This block closes a 58 mm air cylinder and houses a poppet that traps a second actuator's air until the piston is home. From the tube's end, the piston must stop 8 mm inside and hold the poppet 0.5 mm open; this has a 5 mm stem, 46.5 mm long under its 10 mm head and with an O-ring 23.5 mm from the tube's end, a seat washer of 13 x 1.5 mm, and an M36 x 1.5 cap behind it. Two hollow 8 mm rods, 25.5 mm off centre both ways on one diagonal, enter 25 mm, have side ports at 9.5 mm, each in a groove 6 mm wide round the rod, and take M4 screws from behind: one feeds the second actuator from behind the poppet, the other bleeds the cylinder. One side takes G1/8 supply at 33 mm and a G1/8 pressure switch at 37 mm for the trapped air; an M6 throttle feeds the cylinder. At 7 bar it bears 1.85 kN; 200 a year.

The air ways are drilled in one 64 mm square block, 60 mm long, so no pipes are needed. It is milled from 6061 bar and anodised black.

A spigot 8 mm long enters the tube, carries its O-ring and stops the piston. From its face to the poppet's seat is 46 mm, so the 46.5 mm stem is held 0.5 mm open.

A recess 44 mm wide and 1.5 mm deep in the spigot lets air spread over the resting piston. The throttle and the bleed open into it.

The supply drilling runs 20° askew from its port, past the throttle's thread, to the bore under the poppet.

Two drillings at 38° reach the rods' side ports. Each starts on a 5 mm spot face, because a drill would wander on a slanted start.

The rod holes, the cap's bore and the 5 mm stem bore open with 20° lead-ins, 1.5 mm long, so their O-rings are not cut on entry. The stem's O-ring is 5.3 mm across, 0.3 mm more than its bore, and a cut from a sharp edge there would let supply air past the throttle into the cylinder. Its lead-in lies in the floor of the 8 mm bore under the poppet and opens to 6.1 mm.

The model, in FreeCAD:

```python
"""End block. z runs along the cylinder, away from the piston; the tube ends at z = 197."""

import FreeCAD as App
import Part
from FreeCAD import Vector
from math import cos, radians, sin, tan


def polar(r, angle, centre=(0, 0)):
    return (centre[0] + r * cos(radians(angle)), centre[1] + r * sin(radians(angle)))


def spot_faced(mouth, way, d, depth, spot):
    """A slanted drilling that starts on a flat, square to the drill: its start above the face, way, hole and spot face."""
    return Vector(*mouth) - way * (spot / 2), way, (d, depth + spot / 2), (spot, spot + 0.2)


BLOCK_Z = 197
BLOCK_L = 60
BLOCK_W = 64
BLOCK_END = BLOCK_Z + BLOCK_L
ROD_D = 8
ROD_AT = 25.5
RODS = [(ROD_AT, ROD_AT), (-ROD_AT, -ROD_AT)]  # the second is the bleed line
G18, G18_PITCH = 9.73, 0.907  # ISO 228 G1/8
MAIN_PORT, SENSE_PORT = (BLOCK_W / 2, -11, 230), (BLOCK_W / 2, 14, 234)
CYL_R = 29
SPIGOT = 8
ROD_Z = (36.5, 222)
ROD_SINK = (8, 8)
SEAL_LEAD_IN = (20, 1.5)  # angle and length to ISO 3601-2, for the O-rings of rods, cap and stem
POPPET_SEAT = 235
STEM_D = 5
CAP_THREAD = 36
CAP_PITCH = 1.5
CAP_L = 12
POPPET_SEAL = (8, 13, 1.5)
CROWN_ROOM = (44, 1.5)
WELL_FLOOR = 215
SUPPLY_FLOOR = 226
SUPPLY_START, SUPPLY_ANGLE, SUPPLY_L, SUPPLY_SPOT = (27.5, *MAIN_PORT[1:]), 160, 29, (5, 8)
THROTTLE, THROTTLE_TAP = (*polar(16, SUPPLY_ANGLE, SUPPLY_START), WELL_FLOOR), (6, 12)
WELLS = [(THROTTLE[:2], 12), ((0, 0), 8)]  # for throttle and stem
SLANT, SLANT_SPOT = 38, 5  # angle and spot face of the drillings to the two rods
SLANTS = [spot_faced((*polar(r, a), z), Vector(*polar(sin(radians(SLANT)), a), up * cos(radians(SLANT))), d, depth, SLANT_SPOT)
          for r, a, z, up, d, depth in ((11, 45, POPPET_SEAT, -1, 3.5, 38), (18, 225, BLOCK_Z - SPIGOT + CROWN_ROOM[1], 1, 3, 26))]
PORT_TAP = (G18, 8, G18_PITCH)
AIR_D = 4
SUPPLY = (SUPPLY_START, Vector(*polar(1, SUPPLY_ANGLE), 0), (AIR_D, SUPPLY_L), SUPPLY_SPOT)  # through the main port
COARSE = {2: 0.4, 3: 0.5, 4: 0.7, 5: 0.8, 6: 1, 8: 1.25, 10: 1.5, 12: 1.75}
X = Vector(1, 0, 0)
Z = Vector(0, 0, 1)


def level(z, points):
    return [(*p, z) for p in points]


def drill(points, way, *steps):
    """Tools for holes; each step is a diameter and its depth."""
    return [Part.makeCylinder(d / 2, depth, Vector(*p), way) for d, depth in steps for p in points]


def lead_in(points, way, d, angle, length):
    return [Part.makeCone(d / 2 + length * tan(radians(angle)), d / 2, length, Vector(*p), way) for p in points]


def tap_drill(m, depth, pitch=None):
    pitch = pitch or COARSE[m]
    return round(m - pitch, 1), depth + min(3 * pitch, 3.5)


def tap(points, way, m, depth, pitch=None):
    return drill(points, way, (m, depth), tap_drill(m, depth, pitch))


def ring(r0, r1, z, width):
    """A groove's two radii, its middle and its width."""
    base = Vector(0, 0, z - width / 2)
    return Part.makeCylinder(r0, width, base).cut(Part.makeCylinder(r1, width, base))


BLOCK_GROOVE = (CYL_R, CYL_R - 2, BLOCK_Z - 4.5, 3.3)
VALVE_ROOM = [(38, 3.5), (CAP_THREAD, CAP_L + 4), (CAP_THREAD - CAP_PITCH, BLOCK_END - POPPET_SEAT), (8, BLOCK_END - SUPPLY_FLOOR),
              (STEM_D, BLOCK_L)]  # of the sequence valve
SPIGOT_D, SENSE_DEPTH = 2 * CYL_R - 0.1, 28

block = Part.makeBox(BLOCK_W, BLOCK_W, BLOCK_L, Vector(-BLOCK_W / 2, -BLOCK_W / 2, BLOCK_Z))
block = block.makeFillet(3, [e for e in block.Edges if e.BoundBox.ZLength > BLOCK_L / 2])
spigot = Part.makeCylinder(SPIGOT_D / 2, SPIGOT, Vector(0, 0, BLOCK_Z - SPIGOT)).cut(ring(*BLOCK_GROOVE))
end = block.fuse(spigot).removeSplitter()

tools = [
    *drill([(0, 0, BLOCK_END)], -Z, *VALVE_ROOM),
    *drill(level(BLOCK_Z, RODS), Z, (ROD_D, ROD_Z[1] + 1 - BLOCK_Z)),
    *lead_in(level(BLOCK_Z, RODS), Z, ROD_D, *SEAL_LEAD_IN),
    *lead_in([(0, 0, BLOCK_END)], -Z, VALVE_ROOM[0][0], *SEAL_LEAD_IN),
    *lead_in([(0, 0, SUPPLY_FLOOR)], -Z, STEM_D, *SEAL_LEAD_IN),
    *drill(level(BLOCK_END, RODS), -Z, (4.5, BLOCK_L), ROD_SINK),
    *drill([(0, 0, POPPET_SEAT)], -Z, (POPPET_SEAL[1] + 0.2, POPPET_SEAL[2])),
]
for start, inward, *steps in (*SLANTS, SUPPLY):
    tools += drill([start], inward, *steps)
tools += tap([MAIN_PORT, SENSE_PORT], -X, *PORT_TAP)
tools += drill([SENSE_PORT], -X, (AIR_D, SENSE_DEPTH))
tools += drill([(0, 0, BLOCK_Z - SPIGOT)], Z, CROWN_ROOM)
for at, d in WELLS:
    tools += drill([(*at, WELL_FLOOR)], -Z, (d, BLOCK_L))
tools += tap([THROTTLE], Z, *THROTTLE_TAP)

for tool in tools:
    end = end.cut(tool)

result = end.removeSplitter()
Part.show(result)
```
